The pusher motor of a survey drone needs a mount between it and a printed tail cone. All places are measured from the motor's axis. The motor's base has four M4 threads on a 30 mm circle, at the corners of a square, and air openings between them, centred about 23 mm out. The cone offers a flat wall with a 58 mm hole and four M3 threads on a 66 mm circle, in line with the motor's. The mount comes in from the front through a 94 mm opening, into which a block for the rear leg rises from below, up to 45 mm under the axis.

It carries 80 N of thrust and 2.4 N m of torque. Cooling air flows aft through it into the motor, and the 7 mm motor lead passes the same way. We build 30 aircraft a year.

Both neighbours are flat and share one axis, so a flat disc is enough. I laser-cut it from 3 mm 6061-T6 and tumble off the burrs. At 76 mm across it covers the outer screws with 3.3 mm of edge and passes the 94 mm opening with 9 mm to spare all round, and the leg's block with 7 mm.

Four 15 mm vents stand 21 mm out, in front of the motor's own openings and inside the cone's 58 mm hole. One of them also takes the lead. The vents sit between the motor screws and leave about 5 mm of metal on each side of those screws' holes.

That is the weakest place. Each arm carries 20 N over the 18 mm between the two screw circles, or 360 N mm, on a net width of 10 mm. The stress is about 24 MPa, a small part of the alloy's strength, so the thickness serves stiffness under the running motor. A 12 mm hole opens the centre.

CAD program (build123d, mm):

```python
"""Pusher bulkhead."""

import math
from build123d import *

PUSHER_Y = 602
CLEAR = {3: 3.4, 4: 4.5}
PUSH = dict(d=50, h=58, base=7, bolts=30, screw=4, hub_bolts=18, hub_screw=3, shaft=8, hub=28, hub_t=10, pilot=8)  # 44 mm stator
BULKHEAD_Y, BULKHEAD_D, BULKHEAD_T, BULKHEAD_BOLTS = 523, 76, 3, 66
PUSH["spacer"] = PUSHER_Y - PUSH["hub_t"] / 2 - BULKHEAD_Y - PUSH["h"]


def square(circle):
    """Four places on a bolt circle, at the corners of a square."""
    return [Pos(x * circle / math.sqrt(8), y * circle / math.sqrt(8), 0) for x in (-1, 1) for y in (-1, 1)]


BULKHEAD_VENTS = [(21, 0), (0, 21), (-21, 0), (0, -21)]

with BuildPart() as bulkhead:
    with BuildSketch():
        Circle(BULKHEAD_D / 2)
        Circle(6, mode=Mode.SUBTRACT)
        with Locations(*square(PUSH["bolts"])):
            Circle(CLEAR[4] / 2, mode=Mode.SUBTRACT)
        with Locations(*square(BULKHEAD_BOLTS)):
            Circle(CLEAR[3] / 2, mode=Mode.SUBTRACT)
        with Locations(*BULKHEAD_VENTS):
            Circle(7.5, mode=Mode.SUBTRACT)
    extrude(amount=BULKHEAD_T)

result = bulkhead.part
```
